- The fixed foot of a robot arm. It carries the first joint, which turns about the upright axis.
- Datum: underside and upright axis.
- Below: a stand with four M8 threads on a 220 mm circle at 45°, 135° and so on, and two 5 mm pins on a 184 mm circle at 45° and 225°.
- Above, 54 mm up: the joint's fixed ring, with a 111.85 mm pilot, twelve M6 screws on a 97 mm circle from 5°, and a 5 mm dowel at radius 48.5 mm, 140°. A 46 mm round board hangs below the ring.
- The turning housing starts 57.4 mm up.
- Side, at 0°: a power socket, centre 27 mm up, face 88 mm from the axis, needing a 21 mm hole and two M3 threads 30 mm apart.
- Underside closed by a sealed 163 mm cover, six M3 on a 152 mm circle.
- Load: 576 N m, tilting or twisting. IP54.
- 500 a year.

A square foot, a round neck and a flat socket face in one hollow piece call for a casting. At 500 a year, sand casting in A356 round one core needs only a pattern and a core box. T6 treatment gives the threads their strength.

The neck is 150 mm across with a wall of about 6.5 mm. Tilting at 576 N m gives roughly 6 MPa there, away from the socket hole. The wall is set by casting, not by load.

The top flange is 12 mm thick, two diameters of thread for the M6 screws. Its 85 mm opening lets the hanging board and the cables through. A 112 mm recess, 2.6 mm deep, centres the joint.

The foot slopes up to the neck, and flat seats leave 10 mm under each M8 head. One pin hole is 5 mm and reamed, the other 5.2 mm, so casting and stand need not match exactly. The cover lies in a 3.6 mm recess, clear of the stand.

CAD program (build123d, mm):

```python
"""Base."""

import math
from collections import namedtuple
from types import SimpleNamespace as Sizes
from build123d import *

SHOULDER_H = 152.5
GAP = 0.4  # each side of a joint's seam
PRESS = 0.01  # interference of a ball bearing's seats
LEAD = 0.5  # lead-in chamfer
RECESS = 3  # underside of the joint's fixed ring, below the seam
METRIC = {2: (0.4, 2.4, 3.8, 4.4, 1.5), 2.5: (0.45, 2.9, 4.5, 5, 2), 3: (0.5, 3.4, 5.5, 6, 2.5), 4: (0.7, 4.5, 7, 7.5, 3),
          5: (0.8, 5.5, 8.5, 9.5, 4), 6: (1, 6.6, 10, 11, 5), 8: (1.25, 9, 13, 15, 6)}


def joint_size(rear, **given):
    """A joint's sizes, with the heights of its stack."""
    j = Sizes(**vars(rear), **given)
    j.rated, j.peak = (round(nm * j.ratio * EFFICIENCY) for nm in (j.motor_nm, j.motor_peak))
    j.sleeve_d, j.dowel_sunk = j.tube_bore - SLEEVE_PLAY, j.gear_dowel[1] - j.ring_t - 4
    j.web_z = j.main_z + j.main_w
    j.step_z = j.web_z - j.rim_m + 0.5
    j.tube_z = j.web_z - TUBE_SEAT
    j.ring_z = j.web_z + j.web_t
    j.case_z = j.ring_z + j.ring_t
    j.cup_top, j.cam_top = j.case_z - 0.5, j.case_z - 1.5
    j.track_z = j.web_z + PILOT_L
    j.cam_z = j.track_z + j.track_l - TRACK_LEAD - j.shaft_seal_w
    j.front_z = j.web_z + j.gear_l
    j.flange_top = j.front_z + CASE_FLANGE
    j.floor_top = j.front_z + j.ball_w + SHOULDER_T
    j.stator_z = j.floor_top - 1
    j.seat_z = j.stator_z + j.stator_l + 1
    j.case_top = j.seat_z + SEAT_SPIGOT
    j.brake_z = j.case_top + PILOT_L
    j.rear_z = j.brake_z - SEAT_FLOOR - SPRING_ROOM - j.ball_w
    j.brake_top = j.brake_z + j.brake_h
    j.code_z = j.brake_top + CODE_T + 2 * READ_GAP
    j.carrier_z = j.brake_top + CARRIER_POST
    j.carrier_top = j.carrier_z + CARRIER_T
    j.board_z = j.carrier_top + BOARD_POST
    j.case_d, j.seat_d, j.skirt_bore = j.stator_d + 6, j.stator_d + 1, j.brake_d + 1
    j.seal_d, j.journal_d = j.land_d + 8, j.shaft_d + PRESS / 2
    return j


EFFICIENCY = 0.8  # of a strain wave gear
SEAT_SPIGOT = 6
SEAT_FLOOR = 2.5
PILOT_L = 3
CASE_FLANGE = 4
TUBE_SEAT = 10
SHOULDER_T = 2.5
TRACK_LEAD = 1.5
SPRING_ROOM = 1.5
SLEEVE_PLAY = 0.3
CARRIER_POST = 10
BOARD_POST = 5
CARRIER_T = 5
CODE_T = 2.5
READ_GAP = 0.5
ANCHOR_ANGLE = -40
WIDE = Sizes(kind="large", ball="6805", shaft_d=25, ball_d=37, ball_w=7, race_d=28.8, rotor_bore=30, tube_d=20, tube_bore=17, code_d=39, spring_t=0.5,
             abut_d=34, retainer_pcd=46, track_d=25, track_l=30, shaft_seal_d=32, shaft_seal_w=4, steady="6704", steady_d=27, brake_d=72, post_pcd=64,
             board_d=100, board_pcd=64, socket_r=43, plug_r=34, pad=(14, 36), pad_at=(21, -3), leg_pitch=12.6, sway=3.5, waves=3)
SLIM = Sizes(kind="small", ball="6803", shaft_d=17, ball_d=26, ball_w=5, race_d=19.9, rotor_bore=20, tube_d=12, tube_bore=10.5, code_d=28, spring_t=0.3,
             abut_d=23, retainer_pcd=35, track_d=15, track_l=16, shaft_seal_d=21, shaft_seal_w=3, steady="6701", steady_d=18, brake_d=49, post_pcd=41,
             board_d=78, board_pcd=45, socket_r=33, plug_r=26, pad=(10, 26), pad_at=(15, -3), leg_pitch=9.2, sway=1.7, waves=4)
LARGE = joint_size(WIDE, name="Shoulder", gear=40, ratio=160, speed=100, motor_nm=2.8, motor_peak=4.5, nm_per_amp=0.16, motor_lead_d=5, brake_nm=4, brake_h=19,
                   sensor_d=112, land_d=136, main_z=10, rim_d=108, rim_bore=85, rim_pcd=97, rim_m=6, rim_n=12, hub_d=65, hub_pcd=50, hub_m=8, hub_n=10, spoke_w=8,
                   dowel_d=5, dowel_l=24, main_d=140, main_w=20, roller_pcd=114, main_pcd=130, main_m=5, pilot_d=108, gear_dowel=(4, 28),
                   ring_d=135, ring_pcd=120, ring_m=6, web_t=34, ring_t=17, gear_l=53, cup_d=102, cup_bore=32, cup_floor=7, cam_w=16,
                   stator_d=100, stator_l=32, rotor_d=67, winding_w=16)
MEDIUM = joint_size(WIDE, name="Elbow", gear=32, ratio=120, speed=150, motor_nm=1.45, motor_peak=2.25, nm_per_amp=0.14, motor_lead_d=4, brake_nm=2, brake_h=13,
                    sensor_d=92, land_d=110, main_z=9, rim_d=88, rim_bore=68, rim_pcd=78, rim_m=5, rim_n=12, hub_d=50, hub_pcd=38, hub_m=6, hub_n=10, spoke_w=6,
                    dowel_d=4, dowel_l=20, main_d=114, main_w=15, roller_pcd=94, main_pcd=106, main_m=4, pilot_d=88, gear_dowel=(4, 28),
                    ring_d=110, ring_pcd=100, ring_m=4, web_t=28, ring_t=14, gear_l=44, cup_d=82, cup_bore=26, cup_floor=5, cam_w=13,
                    stator_d=84, stator_l=22, rotor_d=56, winding_w=12)
SMALL = joint_size(SLIM, name="Wrist", gear=20, ratio=100, speed=225, motor_nm=0.5, motor_peak=0.9, nm_per_amp=0.11, motor_lead_d=3, brake_nm=0.6, brake_h=13,
                   sensor_d=72, land_d=80, main_z=8, rim_d=65, rim_bore=50, rim_pcd=58, rim_m=4, rim_n=8, hub_d=35, hub_pcd=25, hub_m=5, hub_n=8, spoke_w=4,
                   dowel_d=3, dowel_l=18, main_d=86, main_w=12, roller_pcd=69, main_pcd=80, main_m=3, pilot_d=66, gear_dowel=(3, 18),
                   ring_d=80, ring_pcd=73, ring_m=3, web_t=21.5, ring_t=7.5, gear_l=33.5, cup_d=50, cup_bore=16, cup_floor=4, cam_w=8,
                   stator_d=50, stator_l=22, rotor_d=32, winding_w=8)
SHOULDER_CAP = ((0, 77, 77, 1), (4, 76.9, 76.9, 1), (11, 76.1, 75.6, 0.95), (24, 73, 71, 0.8), (40, 66, 62.5, 0.5), (54, 57.5, 53, 0.22), (60, 53, 50.5, 0.12), (67, 46, 45.5, 0.03), (71, 37, 37, 0))
ELBOW_CAP = ((0, 66, 66, 1), (4, 65.9, 65.9, 1), (10, 65.2, 64.7, 0.95), (21, 62.5, 60.5, 0.8), (35, 57, 53, 0.5), (46, 50, 44.5, 0.22), (51, 46, 42.5, 0.12), (57, 40, 39, 0.03), (61, 32, 32, 0))
WRIST_CAP = ((0, 52.5, 52.5, 1), (4, 52.4, 52.4, 1), (9, 52, 51.6, 0.95), (19, 50, 48.5, 0.8), (30, 46.5, 44, 0.5), (39, 42.5, 39.5, 0.22), (44, 40, 38.5, 0.12), (51, 36.5, 36, 0.03), (54, 31, 31, 0))
KEYPAD_CAP = ((0, 52.5, 52.5, 1), (5, 52.4, 52.4, 1), (13, 52, 51.6, 0.95), (28, 50, 48.5, 0.8), (46, 46, 43.5, 0.5), (60, 42, 36, 0.22), (66, 39, 32.5, 0.12), (74, 33, 29.5, 0.03), (78, 25, 24, 0))
HOUSING = {
    1: Sizes(joint=LARGE, r=77, neck=75, belly=60, branch=95.5, reach=104, seam=148, cap=SHOULDER_CAP,
             rows=((22, 72, 66, 2.5), (27, 76, 72, 2.5), (60, 76, 74, 2.2), (104, 75, 75, 2))),
    2: Sizes(joint=LARGE, r=77, neck=75, belly=90, branch=94, reach=102, seam=146, cap=SHOULDER_CAP,
             rows=((28, 71, 68, 3), (34, 76, 73, 3), (70, 75, 73, 2.4), (110, 70.5, 70.5, 2), (118, 68.5, 68.5, 2), (134, 56, 56, 2), (139, 50, 50, 2))),
    3: Sizes(joint=MEDIUM, r=66, neck=64, belly=60, branch=80, reach=82, seam=120, cap=ELBOW_CAP,
             rows=((21, 62, 61, 3), (27, 68, 66, 3), (60, 68, 66, 2.4), (90, 64, 64, 2), (97, 63, 63, 2), (109, 55, 55, 2), (113, 50, 50, 2))),
    4: Sizes(joint=SMALL, r=52.5, neck=50, belly=50, branch=73, reach=82, seam=110, cap=WRIST_CAP,
             rows=((10, 50, 34, 2.8), (14, 54, 38, 2.8), (30, 56, 46, 2.5), (52, 59.5, 56.5, 2.2), (68, 62.5, 62, 2), (82, 64, 64, 2))),
    5: Sizes(joint=SMALL, r=52.5, neck=50, belly=50, branch=72, reach=66, seam=112, cap=WRIST_CAP,
             rows=((18, 48, 44, 2.8), (22, 51.5, 48, 2.8), (45, 50.5, 50, 2.3), (66, 47, 47, 2))),
    6: Sizes(joint=SMALL, r=52.5, neck=46, belly=44, branch=60, reach=76, seam=92, cap=KEYPAD_CAP,
             rows=((18, 48, 38, 2.7), (22, 51.5, 43, 2.7), (48, 51, 49, 2.2), (76, 50, 50, 2)))}
FOOT_W, FOOT_CORNER, FOOT_T, FOOT_RISE, FOOT_WAIST, FOOT_PCD, FOOT_PIN_R = 182, 14, 12, 22, 5, 220, 92
FLOOR_D = 163
FLOOR_PCD = 152
FLOOR_RECESS = 3.6
BASE_H = SHOULDER_H - HOUSING[1].branch
INLET_Z, INLET_X, INLET_W, INLET_H, INLET_PITCH, INLET_BORE = 27, 88, 42, 30, 30, 21  # cut-out of a size 3A bulkhead housing
UP = (Align.CENTER, Align.CENTER, Align.MIN)
FLIP = Rot(180, 0, 0)
Holes = namedtuple("Holes", "places d depth kind through head above fine", defaults=("drill", True, None, 0, None))


def polar(r, angle, z=0):
    return (r * math.cos(math.radians(angle)), r * math.sin(math.radians(angle)), z)


def circle_of(pcd, count, z=0, start=None):
    """Places on a bolt circle, astride the x axis unless a start angle is given."""
    start = 180 / count if start is None else start
    return [Pos(polar(pcd / 2, start + k * 360 / count, z)) for k in range(count)]


def on(frame, places):
    return [frame * p for p in places]


def chamfered(points):
    """A closed outline (r, z) in which a third number breaks that corner."""
    out = []
    for before, (r, z, *size), after in zip(points[-1:] + points[:-1], points, points[1:] + points[:1]):
        for other in (before, after) if size else ():
            share = size[0] / math.dist((r, z), other[:2])
            out.append((r + (other[0] - r) * share, z + (other[1] - z) * share))
        out += [] if size else [(r, z)]
    return out


def profile(points):
    """The half section of a round piece."""
    with BuildSketch(Plane.XZ) as half:
        with BuildLine():
            Polyline(chamfered(points), close=True)
        make_face()
    return half.sketch


def drill(*patterns):
    """Cuts hole patterns into the piece being built. A blind thread is drilled three pitches deeper."""
    for h in patterns:
        r, top = h.d / 2, h.above + 0.2
        mouth = [(r, top)]
        if h.head:
            wide, deep = h.head[0] / 2, h.head[1]
            cone = [(wide, top), (wide, 0)] if h.above > h.d else [(wide + top, top)]
            mouth = [*cone, (r, r - wide)] if deep is None else [(wide, top), (wide, -deep), (r, -deep)]
        end = [(r, -h.depth), (0, -h.depth)]
        if h.kind == "tap" and not h.through:
            pitch = METRIC[h.d][0]
            end = [(r, -h.depth), (r - pitch / 2, -h.depth), (r - pitch / 2, -h.depth - 3 * pitch), (0, -h.depth - 3 * pitch - 0.6 * (r - pitch / 2))]
        cutter = Solid.revolve(Face(Wire.make_polygon([(x, 0, z) for x, z in [(0, top), *mouth, *end]])), 360, Axis.Z)
        add([place * cutter for place in h.places], mode=Mode.SUBTRACT)


def clearance(places, m, depth, sink=None, above=0):
    """Through holes for cap screws, counterbored by sink."""
    return Holes(places, METRIC[m][1], depth, head=None if sink is None else (METRIC[m][3], sink), above=above)


def rim_places(j, z):
    return circle_of(j.rim_pcd, j.rim_n, z)


def dowel_place(j):
    return Pos(0, j.rim_pcd / 2, -RECESS)


def seat_depth(j):
    """From the seam to the back of the flange that carries the joint's fixed ring."""
    return RECESS + 2 * j.rim_m


def sensor_seat(j):
    """The pilot recess and the opening under the joint's fixed ring"""
    return profile([(0, 1), (j.sensor_d / 2 + LEAD, 1), (j.sensor_d / 2 + LEAD, -GAP), (j.sensor_d / 2, -GAP - LEAD), (j.sensor_d / 2, -RECESS),
                    (j.rim_bore / 2, -RECESS), (j.rim_bore / 2, -seat_depth(j) - 0.5), (0, -seat_depth(j) - 0.5)])


def clocked(seat, turn=0):
    """The frame of the joint's fixed ring on its seat, turned about the ring's axis by ANCHOR_ANGLE and turn."""
    return seat * Rot(0, 0, ANCHOR_ANGLE + turn)


def seat_holes(j, frame):
    return [Holes(on(frame, rim_places(j, -RECESS)), j.rim_m, 2 * j.rim_m + 0.5, "tap"), Holes([frame * dowel_place(j)], j.dowel_d, 2 * j.rim_m + 0.5, "ream")]


INLET = Pos(INLET_X, 0, INLET_Z) * Rot(0, 90, 0)
BASE_SEAT = clocked(Pos(0, 0, BASE_H), 90)


def floor_screws(z=0):
    return circle_of(FLOOR_PCD, 6, z)


def base_holes():
    return [clearance(circle_of(FOOT_PCD, 4, FOOT_T - 2), 8, FOOT_T - 2, 0, FOOT_RISE - FOOT_T), *seat_holes(LARGE, BASE_SEAT),
            Holes(on(FLIP, circle_of(2 * FOOT_PIN_R, 1, 0, -45)), 5, 7, "ream", False), Holes(on(FLIP, circle_of(2 * FOOT_PIN_R, 1, 0, 135)), 5.2, 7, "pocket", False),
            Holes(on(FLIP, floor_screws(-FLOOR_RECESS)), 3, 8, "tap", False), Holes([INLET], INLET_BORE, 24), Holes(on(INLET, circle_of(INLET_PITCH, 2)), 3, 7, "tap", False)]


def base_room():
    neck, under, bore = HOUSING[1].neck, BASE_H - seat_depth(LARGE), LARGE.rim_bore / 2
    return [(0, -3), (neck - 5, -3), (neck - 7, under, 2), (bore - 1.5, under), (bore - 3, BASE_H + 20), (0, BASE_H + 20)]


def base_casting(stock=0):
    """The base's cast shape, before boring and drilling. Stock would thicken its three cut faces, and is nil here."""
    neck = HOUSING[1].neck
    with BuildPart() as base:
        for z, grow in ((-2, 0), (FOOT_RISE, -0.8)):
            half, flat = FOOT_W / 2 + grow, FOOT_W / 2 - FOOT_CORNER
            with BuildSketch(Plane.XY.offset(z)):
                with BuildLine():
                    for turn in range(0, 360, 90):
                        a, waist, b, c = (Vector(p).rotate(Axis.Z, turn) for p in ((half, -flat), (half - FOOT_WAIST, 0), (half, flat), (flat, half)))
                        ThreePointArc(a, waist, b)
                        RadiusArc(b, c, -(FOOT_CORNER + grow))
                make_face()
        loft()
        revolve(profile([(0, -stock), (FOOT_W * 0.7, -stock), (FOOT_W * 0.7, FOOT_T), (neck + 4, FOOT_RISE - 1), (0, FOOT_RISE - 1)]), Axis.Z, mode=Mode.INTERSECT)
        revolve(profile([(0, 1), (neck + 4, 1), (neck + 4, FOOT_RISE - 1), (neck + 0.3, FOOT_RISE + 2), (neck - 0.4, BASE_H - GAP),
                         *([(neck - 0.5, BASE_H - GAP + stock)] if stock else []), (0, BASE_H - GAP + stock)]), Axis.Z)
        for z, grow in ((-stock, 1), (INLET_Z + INLET_H / 2, 0)):
            with BuildSketch(Plane.XY.offset(z)):
                Rectangle(INLET_X + stock * (1 + grow) / 2, INLET_W + 2 * grow, align=(Align.MIN, Align.CENTER))
        loft()
        revolve(profile(base_room()), Axis.Z, mode=Mode.SUBTRACT)
    return base.part


with BuildPart() as base:
    add(base_casting())
    revolve(Pos(0, 0, BASE_H) * sensor_seat(LARGE), Axis.Z, mode=Mode.SUBTRACT)
    Cylinder((FLOOR_D + 1) / 2, FLOOR_RECESS, align=UP, mode=Mode.SUBTRACT)
    drill(*base_holes())

result = base.part
```
